The job is a stand-off that joins a towel rail to its wall socket, three to a rail, 150,000 a year.

Measure from the wall. The socket's floor is at 3.5 mm and its mouth at 20 mm; its bore is 22.3 mm at the floor and opens by 0.5° a side. A 90° cone-point M4 set screw locks the stand-off at 14 mm, from above on some brackets and from below on others.

The bar's axis is at 76 mm. The bar is a 24 mm tube, 0.16 mm thicker over its paint, and may start to bend, at 68 mm radius, only 10 mm to the side of the stand-off's centre. A steel boss on the bar points at the wall: 12 mm across, 15 mm at its root, its end face 27 mm from the bar's axis, tapped M5. An M5 × 10 pan-head screw and a 15 × 1.2 mm washer go with it.

Worst load is 75 N down at the bar. No screw may show from the front. Damp and warm.

With no screw in view, the fixing has to come from the wall side, so the post is a hollow tube with a floor across it. The washer rests on this 3 mm floor, overlaps its 12.4 mm hole by 1.3 mm all round and bottoms on the boss. The steel takes the screw's preload and the plastic isn't crushed.

It is injection moulded in glass-filled nylon, cored from both ends with 0.5° of draft. The outside starts at 22 mm. At the socket's mouth the load gives 75 N × 56 mm = 4.2 Nm, about 6 MPa; at the drilled seats it stays below 10 MPa.

A cradle 34 mm wide holds the back of the bar and stops 5 mm short of its axis. From the front, 1.6 mm of it shows above and below the bar, but no screw does. Its seat radius is 12.1 mm, to leave room for paint. The last 8 mm at each end flares by 0.5 mm, because the bend has already moved the tube 0.36 mm by the cradle's edge.

Conical seats on two opposite sides take the set screw from above or below.

The part in OpenSCAD (millimetres):

```openscad
/* Post. z runs toward the bar from the socket's floor, 3.5 mm off the wall. Screwed to the rail from inside: the washer draws the post's floor toward the bar until the washer meets the boss. Either side takes the set screw's point. */

$fn = 96;

DRAFT = 1;
TUBE_D = 24;
TUBE_R = TUBE_D / 2;
SEAT_R = TUBE_R + 0.1;  // room for the powder coat
BOSS_D = 12;
BOSS_L = 15;
BOSS_CLEAR = BOSS_D + 0.4;
BOSS_REACH = TUBE_R + BOSS_L;
CRADLE_W = 34;
CRADLE_R = 14.6;
STAND_OFF = 76;
PLATE_T = 3.5;
BIG_WASHER_D = 15;
POST_D = 22;
POST_WALL = 2.5;
POST_FLOOR = 3;
POST_DRAFT = 0.5;
CRADLE_LIP = 5;
FLARE_L = 8;
FLARE = 0.5;
POST_L = STAND_OFF - PLATE_T;
FLOOR_Z = POST_L - BOSS_REACH;
LOCK_D = 4;
LOCK_Z = 14;
LOCK_SEAT_D = 2;
LOCK_SEAT_R = 11.1;

// round, wider by the post's draft at its far end
module drafted_cylinder(h, r) {
    cylinder(h = h, r1 = r, r2 = r + h * tan(POST_DRAFT));
}

// The bar's room in a cradle, flared at its ends to clear the start of a bend.
module cradle_seat(length = CRADLE_W) {
    translate([0, 0, POST_L])
        rotate([0, 90, 0])
            rotate_extrude()
                polygon([
                    [0, -length / 2],
                    [SEAT_R + FLARE, -length / 2],
                    [SEAT_R + FLARE, -(CRADLE_W / 2 - 1)],
                    [SEAT_R, -(CRADLE_W / 2 - FLARE_L)],
                    [SEAT_R, CRADLE_W / 2 - FLARE_L],
                    [SEAT_R + FLARE, CRADLE_W / 2 - 1],
                    [SEAT_R + FLARE, length / 2],
                    [0, length / 2],
                ]);
}

module cradle() {
    translate([0, 0, POST_L])
        rotate([0, 90, 0])
            cylinder(h = CRADLE_W, r = CRADLE_R, center = true);
}

module cradle_block() {
    top = (CRADLE_W - 0.1) / 2;
    bottom = top - CRADLE_R * tan(DRAFT);
    translate([0, 0, POST_L - CRADLE_LIP])
        rotate([90, 0, 0])
            linear_extrude(3 * CRADLE_R, center = true)
                polygon([[-bottom, -CRADLE_R], [bottom, -CRADLE_R], [top, 0], [-top, 0]]);
}

module post_blank() {
    difference() {
        union() {
            intersection() {
                cradle();
                cradle_block();
            }
            // stem
            drafted_cylinder(POST_L - CRADLE_LIP, POST_D / 2);
        }
        // lower bore
        translate([0, 0, FLOOR_Z])
            mirror([0, 0, 1])
                drafted_cylinder(POST_L, BIG_WASHER_D / 2 + 0.6);
        // upper bore
        translate([0, 0, FLOOR_Z + POST_FLOOR])
            drafted_cylinder(POST_L, POST_D / 2 + 0.5 - POST_WALL);
        // boss hole
        translate([0, 0, FLOOR_Z - 1])
            cylinder(h = POST_FLOOR + 2, d = BOSS_CLEAR);
        cradle_seat();
    }
}

// countersunk seat for the set screw, open outwards
module lock_seat() {
    translate([0, 0, LOCK_Z - PLATE_T])
        rotate([-90, 0, 0])
            rotate_extrude()
                polygon([
                    [0, LOCK_SEAT_R - 2 * POST_WALL],
                    [LOCK_SEAT_D / 2, LOCK_SEAT_R - 2 * POST_WALL],
                    [LOCK_SEAT_D / 2, LOCK_SEAT_R - (LOCK_D - LOCK_SEAT_D) / 2],
                    [LOCK_D / 2, LOCK_SEAT_R],
                    [LOCK_D / 2, LOCK_SEAT_R + POST_WALL],
                    [0, LOCK_SEAT_R + POST_WALL],
                ]);
}

difference() {
    post_blank();
    lock_seat();
    mirror([0, 1, 0]) lock_seat();
}
```
